- Keeps dust out of a robot's electronics tub where an open trough meets the tub's front wall.
- Datum: centre plane and floor; heights from the floor.
- Front wall: flat inner face, with a mouth 50 wide, open at the top. The mouth's lower edge is at 66, with 2 corner radii.
- Trough: 1.5 sheet round the same 50 wide opening. Its end stops 2.7 from the wall's inner face.
- The deck's underside closes the top at 105. The tub's rim seal starts 30 each side of centre.
- The trough comes down with the deck, then moves 2 forward against the seal.
- No load but its own squeeze; dry dust. The trough comes off with the deck for service, and the joint must seal again afterwards.
- 200 needed a year.

The gap to fill is 2.7 mm and varies with folded and welded sheet, so the seal must be soft. Foam 4 mm thick is squeezed by 1.3 mm, about a third, which leaves some spring for an uneven gap.

The shape is a U, 60 mm wide and 45 mm high, with 5 mm legs. The trough's 1.5 mm edge presses into the inner part of each leg and leaves about 3.5 mm of foam outside it. The inner edge follows the mouth and its 2 mm corners, so no foam hangs into the opening. The legs meet the rim seal at 30 mm from centre and run up to 106 mm, 1 mm past the deck's underside, so that the deck presses on them. Legs that end at 105 mm only touch the deck, with no squeeze: the front wall ends at 104 mm, so a leg that is cut or stuck slightly low lets dust in over its end.

It is laser cut from sheet, which needs no die. The flat back suits an adhesive face, so the foam stays on the wall when the deck is lifted.

The part in CadQuery (millimetres):

```python
"""Mouth gasket. Lies behind the front wall, round the mouth; the end of the trough, here called channel, presses into it.

Drawn lying flat: x from the centre plane, y is the height from the floor, z runs from the wall's inner face toward the trough.
"""

import cadquery as cq

BEND_R = 2
RIM = 104
LIMITER = (4, 8, 1)
UNDER_DECK = RIM + LIMITER[2]
CHANNEL_W = 50
CHANNEL_FLOOR = 66
MOUTH_SEAL_W = 5
MOUTH_SEAL_T = 4
DECK_SQUEEZE = 1  # the legs' extra height, which the deck presses down


def flat(width, bottom, top, t, radius):
    """A flat between two heights, with its lower corners rounded."""
    return (
        cq.Workplane("XY", origin=(0, bottom, 0))
        .box(width, top - bottom, t, centered=(True, False, False))
        .edges("|Z and <Y")
        .fillet(radius)
    )


top = UNDER_DECK + DECK_SQUEEZE
channel = flat(CHANNEL_W, CHANNEL_FLOOR, top, MOUTH_SEAL_T, BEND_R)
gasket = flat(
    CHANNEL_W + 2 * MOUTH_SEAL_W, CHANNEL_FLOOR - MOUTH_SEAL_W, top, MOUTH_SEAL_T, MOUTH_SEAL_W
).cut(channel)

result = gasket
```
